- Last gear and output shaft of a servo. Heights from the lower bearing's underside.
- Lower bearing 6 x 12 x 3, at 0 to 3 mm, its inner ring on a fixed boss. Upper bearing 6 x 10 x 2.5, at 8.8 to 11.3 mm, outer ring fixed. Allow 0.15 mm end play.
- Driving pinion: 10 teeth, module 0.5, 20 degrees, shift +0.6, 10.75 mm away, teeth from 2 to 6 mm. Ratio 33:10, backlash 0.04 mm. Above it on its axis, a 14.8 mm wheel from 6 to 8 mm.
- Plastic key, 8 x 4 x 1.7 mm, from 3.2 mm up, gripping a sensor shaft that ends at 4.8 mm.
- Sealing ring on 6 mm at 12 mm.
- Arm: 25-tooth, 5.9 mm servo spline, 14.1 to 17.3 mm; M3 screw entering 5.1 mm.
- Loads: 1.96 N m; 0.49 N m tipping, 2.7 N m at the arm if the head is blocked.
- 20,000 a year.

The key needs a blind rectangular slot at the bottom of a bearing bore, with gear teeth and a spline outside. Metal injection moulding forms all of these at once, in 8620, a near match for 16MnCr5. Turning, tapping, case-hardening of the teeth and grinding of both bearing seats follow.

The lower bearing is pressed inside the hub, with 1.3 mm of metal under the tooth roots. The gear has 33 teeth, 3.6 mm wide, with a shift of -0.6.

Above the teeth the shaft is 6.5 mm across, which passes the neighbouring wheel by 0.1 mm. It then drops to a 5.99 mm journal, on which the upper bearing slides.

The spline is the weakest section: 4.95 mm at its root round an M3 thread, 95 MPa in torsion at stall, 260 MPa in bending if blocked. The screw hole stops short of the slot, so no water passes through.

The slot is 0.04 mm tight across the key. A recess over it keeps 0.4 mm above the sensor's shaft, and a dimple on the gear's face shows how the key lies.

The model, in build123d:

```python
"""Output gear. Heights are those in the servo, where the lower bearing's underside lies at z = 27.9."""

import math
from collections import namedtuple
from build123d import *

Gear = namedtuple("Gear", "module teeth shift tip thinned")
MESHES = [  # module, pinion teeth, wheel teeth, shift, pinion's outside diameter, backlash
    (0.3, 8, 49, 0.55, 3.25, 0.06),  # the finest hob is module 0.3
    (0.3, 12, 52, 0.3, 4.35, 0.05),
    (0.4, 12, 36, 0.5, 5.9, 0.06),
    (0.5, 10, 33, 0.6, 6.4, 0.04),
]
WHEELS = [Gear(module, teeth, -shift, module * (teeth + 2 - 2 * shift), backlash) for module, _, teeth, shift, _, backlash in MESHES]
ROOT_ROUND = 0.25  # height of the root's rounding, in modules
LIGHT_PRESS, PLASTIC_PRESS = 0.01, 0.04  # interference: of the lower bearing on its diameter, of the plastic key across its slot
SLIDE = 0.01
LOWER_BEARING, UPPER_BEARING = (6, 12, 3), (6, 10, 2.5)  # MR126 and MR106
OUTPUT_Z, HUB_D = 27.9, 14
OUTPUT_TEETH_Z, OUTPUT_TEETH_TOP = 30, 33.6
UPPER_BEARING_Z, OUTPUT_PLAY = 36.7, 0.15  # end play under the upper bearing
SHOULDER_D, SHOULDER_Z = 6.5, UPPER_BEARING_Z - OUTPUT_PLAY  # the third wheel drops in past it
JOURNAL_D = UPPER_BEARING[0] - SLIDE
COUPLER_L, COUPLER_W, COUPLER_T, COUPLER_R = 8, 4, 1.7, 0.6
COUPLER_Z = OUTPUT_Z + LOWER_BEARING[2] + 0.2
TIP_ROOM_D, TIP_ROOM_DEPTH = 3.6, 0.3  # over the potentiometer's shaft, so that the gear rests on its bearing alone
MARK_X, MARK_D, MARK_DEPTH = 5.8, 1, 0.3  # dimple on the gear, in line with the coupler's flats
SPLINE, SPLINE_ANGLE, SPLINE_D = Gear(0.22, 25, 0, 5.94, 0.01), 30, 5.9  # the standard 25-tooth servo spline
SPLINE_Z, SHAFT_TOP = 41.8, 45.2
SHAFT_THREAD_L, SHAFT_DRILL_L = 6.5, 9.5  # M3
BOTTOM = (Align.CENTER, Align.CENTER, Align.MIN)
TOP = (Align.CENTER, Align.CENTER, Align.MAX)


def root_d(gear):
    return gear.module * (gear.teeth - 2.5 + 2 * gear.shift)


def flank(gear, outside=None, thinner=0, angle=20):
    """Radius and half angle of a tooth: over the rounded root, and at the start, middle and tip of the involute."""
    module, teeth, shift, *_ = gear
    pressure = math.radians(angle)
    base, root, tip = module * teeth / 2 * math.cos(pressure), root_d(gear) / 2 + ROOT_ROUND * module, (outside or gear.tip) / 2
    thickness = module * (math.pi / 2 + 2 * shift * math.tan(pressure)) - gear.thinned - thinner

    def half_angle(radius):
        roll = math.acos(min(base / radius, 1))
        return thickness / (module * teeth) + math.tan(pressure) - pressure - math.tan(roll) + roll

    start = max(base, root)
    return [(r, half_angle(r)) for r in (root, start, (start + tip) / 2, tip)]


def polar(radius, angle):
    return radius * math.cos(angle), radius * math.sin(angle)


def gear_outline(gear, z=0, turned=0, **form):
    """Involute teeth, the first of them on +x."""
    root, start, middle, tip = flank(gear, **form)
    pitch = 2 * math.pi / gear.teeth
    with BuildSketch(Plane.XY.offset(z)) as outline:
        with BuildLine():
            for k in range(gear.teeth):
                at = k * pitch + math.radians(turned)
                for side in (-1, 1):
                    points = [polar(r, at + side * a) for r, a in (root, start, middle, tip)]
                    if start[0] > root[0]:
                        Line(*points[:2])
                    ThreePointArc(*points[1:])
                ThreePointArc(*(polar(tip[0], at + i * tip[1]) for i in (-1, 0, 1)))
                ThreePointArc(polar(root[0], at + root[1]), polar(root_d(gear) / 2, at + pitch / 2), polar(root[0], at + pitch - root[1]))
        make_face()
    return outline.sketch


def turned_outline(points):
    """Half section of a round piece, as radius and height."""
    with BuildSketch(Plane.XZ) as outline:
        with BuildLine():
            Polyline(*points, close=True)
        make_face()
    return outline.sketch


def output_outside():
    """Outline of the output gear, from the hub to the shaft's end: radius, and height in the servo."""
    tip, journal = WHEELS[3].tip / 2, JOURNAL_D / 2
    return [
        (HUB_D / 2, OUTPUT_Z), (HUB_D / 2, OUTPUT_TEETH_Z), (tip, OUTPUT_TEETH_Z), (tip, OUTPUT_TEETH_TOP),
        (SHOULDER_D / 2, OUTPUT_TEETH_TOP), (SHOULDER_D / 2, SHOULDER_Z),
        (journal, SHOULDER_Z), (journal, SPLINE_Z - 0.3), (SPLINE_D / 2, SPLINE_Z), (SPLINE_D / 2, SHAFT_TOP - 0.3), (SPLINE_D / 2 - 0.3, SHAFT_TOP),
    ]


def output_gaps():
    """The spaces between the output gear's teeth and those of its spline, the coupler's slot, the room over it and its mark."""
    with BuildPart() as gaps:
        for gear, start, end, form in ((WHEELS[3], OUTPUT_TEETH_Z, OUTPUT_TEETH_TOP, {}), (SPLINE, SPLINE_Z, SHAFT_TOP, {"angle": SPLINE_ANGLE})):
            with BuildSketch(Plane.XY.offset(start)):
                Circle(gear.tip / 2 + 1)
                add(gear_outline(gear, outside=gear.tip + 0.04, **form), mode=Mode.SUBTRACT)
            extrude(amount=end - start)
        with BuildSketch(Plane.XY.offset(COUPLER_Z)):
            RectangleRounded(COUPLER_L + 0.1, COUPLER_W - PLASTIC_PRESS, COUPLER_R)
        extrude(amount=COUPLER_T)
        with Locations((0, 0, COUPLER_Z + COUPLER_T)):
            Cone(TIP_ROOM_D / 2, TIP_ROOM_D / 2 - 0.1, TIP_ROOM_DEPTH, align=BOTTOM)
        with Locations((MARK_X, 0, OUTPUT_TEETH_TOP)):
            Cone(MARK_D / 2 - 0.1, MARK_D / 2, MARK_DEPTH, align=TOP)
    return gaps.part


seat, seat_top = (LOWER_BEARING[1] - LIGHT_PRESS) / 2, OUTPUT_Z + LOWER_BEARING[2]
with BuildPart() as gear:
    revolve(turned_outline([(0, COUPLER_Z), (seat - 0.5, COUPLER_Z), (seat - 0.5, seat_top), (seat, seat_top),
                            (seat, OUTPUT_Z + 0.3), (seat + 0.3, OUTPUT_Z), *output_outside(), (0, SHAFT_TOP)]), Axis.Z)
    add(output_gaps(), mode=Mode.SUBTRACT)
    drilled = SHAFT_TOP - SHAFT_DRILL_L
    revolve(turned_outline([(0, drilled - 0.75), (1.25, drilled), (1.25, SHAFT_TOP - SHAFT_THREAD_L),
                            (1.5, SHAFT_TOP - SHAFT_THREAD_L), (1.5, SHAFT_TOP), (0, SHAFT_TOP)]), Axis.Z, mode=Mode.SUBTRACT)

result = gear.part
```
